- Ties a robot's sliding front bumper to its body, and guides it. Datum: the floor under the robot's centre; y rearward.
- Bumper: eight boss faces at z 19.6, radius 170.9, at 10, 37, 63 and 83 degrees either side of dead ahead, cored for 2.2 mm screws. Its inner wall is at radius 173.3 at z 18 and leans inward 11 degrees going up.
- Chassis floor: z 19 to 22, edge at radius 164.5 in front, 166.2 at the flanks. V slots pass through it, 4.4 wide at the front and opening to 7.4 behind; with the bumper out, their front ends centre on x ±158, y −9.8.
- Bottom cover: its rim's top is at z 16.4.
- Travel: 3.5 mm back, 1.5 sideways.
- Load: 25 N upward at one place, when the robot is lifted by its bumper.
- Door sills pass underneath, so stay high.
- 300,000 a year.

One thin half ring in PC-ABS joins all eight bosses. It runs from radius 168.2 to 173.2 and its edges lean 11 degrees, so it nests inside the bumper's foot. Pushed straight back 3.5 mm, its inner edge still clears the chassis by at least 0.2 mm.

Four tongues, 2.2 mm thick, reach in between chassis and cover, with 0.2 mm to the chassis above and to the cover's rim below. They let the bumper slide but not lift. At 25 N on one 10 mm tongue, 3.7 mm from its root, the stress is 11 MPa.

The ring between the screws is too weak for that load, so four of the screws go straight through the tongues, at 30 and 86.6 degrees. With screws at 37 and 83 degrees instead, a front tongue would stand 21 mm from one screw and 60 mm from the next: even held stiffly at both, the 5 x 1.8 mm ring would take 25 x 21 x (60/81)² = 288 N·mm, or 107 MPa, about twice the yield of PC-ABS. The side tongues, 11 mm past the last screw, would bring it to 102 MPa.

A 3.9 mm counterbore through each tongue lets the screw's head up to z 17.8. Beside the head, tongue and ring are 3 mm thick together. An 8 mm side tongue keeps 4.1 mm of its width there, 4.7 mm from the chassis's edge: 25 x 4.7 = 118 N·mm, or 19 MPa. The 10 mm front tongues come to 17 MPa.

The bumper's designer is asked to move four bosses to suit: those at 37 degrees to 30, which is 21 mm, and those at 83 degrees to 86.6, which is 11 mm. The strip doesn't fit the bumper until they are moved.

Two 4 mm pegs on the side tongues stand in the V slots. They keep the bumper from coming off forwards and centre it.

To stay high, the ring is only 1.8 mm thick, with its underside at 17.8. The screws are countersunk flush, which leaves just 0.35 mm outside each head. The tongues are lowest, at 16.6.

The mould's gate lies on a flat 0.5 mm deep at the front, so its stub clears the bumper.

The model, in FreeCAD:

```python
"""Bumper strip."""

import math
import FreeCAD as App
import Part
from FreeCAD import Vector

WALL = 3                        # of the chassis
DRAFT = 0.7
FLOOR_Z = 19                    # underside of the chassis floor
FLOOR_TOP = FLOOR_Z + WALL
SIDES = (1, -1)
BUMPER_Y = -3
STRIP_Z = (17.8, 19.6)          # the ring; with its screws it passes over a sill of 17, but the tongues hang lower
STRIP_R = (168.2, 173.2)
STRIP_TONGUE_Z = (16.6, 18.8)
STRIP_SCREW_R, STRIP_HEAD = 170.9, (3.8, 1.1)      # countersunk, ISO 7050
STRIP_SCREW_ANGLES = [s * a for a in (10, 30, 63, 86.6) for s in SIDES]      # from dead ahead; those at 30 and 86.6 go through the tongues
STRIP_PEG = (158, -10)
SMALL_CLEAR = 2.5


def tongue(x0, x1, y0, y1, r):
    """A plate with rounded corners, as high as the tongues."""
    z0, z1 = STRIP_TONGUE_Z
    box = Part.makeBox(x1 - x0, y1 - y0, z1 - z0, Vector(x0, y0, z0))
    upright = [e for e in box.Edges if abs(e.Vertexes[0].Z - e.Vertexes[1].Z) > 1]
    return box.makeFillet(r, upright)


def both(shapes):
    return shapes + [s.mirror(Vector(0, 0, 0), Vector(1, 0, 0)) for s in shapes]


def strip_screw_places():
    return [Vector(STRIP_SCREW_R * math.sin(math.radians(a)), -STRIP_SCREW_R * math.cos(math.radians(a)), 0)
            for a in STRIP_SCREW_ANGLES]


z0, z1 = STRIP_Z
height = z1 - z0
lean = height * math.tan(math.radians(11))      # it leans as the bumper's foot does
base = Vector(0, 0, z0)
ring = Part.makeCone(STRIP_R[1], STRIP_R[1] - lean, height, base)
ring = ring.cut(Part.makeCone(STRIP_R[0], STRIP_R[0] + lean, height, base))

front = 0.5 - STRIP_R[1]        # a flat, on which the gate's vestige clears the bumper
back = BUMPER_Y - 0.5
profile = Part.makePolygon([
    Vector(-180, front, z0),
    Vector(-180, back, z0),
    Vector(-180, back - lean, z1),
    Vector(-180, front, z1),
    Vector(-180, front, z0),
])
ring = ring.common(Part.Face(profile).extrude(Vector(360, 0, 0)))

# Tongues between chassis and bottom cover; pegs hold the bumper in
side_tongue = tongue(STRIP_PEG[0] - 4, 171, STRIP_PEG[1] - 4, STRIP_PEG[1] + 4, 1)
front_tongue = tongue(-5, 5, -164.5 - 7, -164.5 + 7, 1)
front_tongues = [front_tongue.rotated(Vector(0, 0, 0), Vector(0, 0, 1), s * 30) for s in SIDES]
peg_height = FLOOR_TOP + 0.7 - STRIP_TONGUE_Z[1]
peg = Part.makeCone(2, 2 - peg_height * math.tan(math.radians(DRAFT)), peg_height,
                    Vector(STRIP_PEG[0], STRIP_PEG[1], STRIP_TONGUE_Z[1]))
strip = ring.multiFuse(both([side_tongue, peg]) + front_tongues).removeSplitter()

r, depth = STRIP_HEAD[0] / 2 + 0.05, STRIP_HEAD[1]
head_z = z0 + depth + 1.1 - r
head = Part.makeCylinder(r, head_z - z0 + 2, Vector(0, 0, z0 - 2))      # long enough to counterbore the tongues
countersink = Part.makeCone(r, 1.1, r - 1.1, Vector(0, 0, head_z))
hole = Part.makeCylinder(SMALL_CLEAR / 2, height + 1, base)
screw = head.multiFuse([countersink, hole]).removeSplitter()
for place in strip_screw_places():
    strip = strip.cut(screw.translated(place))

result = strip.removeSplitter()
Part.show(result)
```
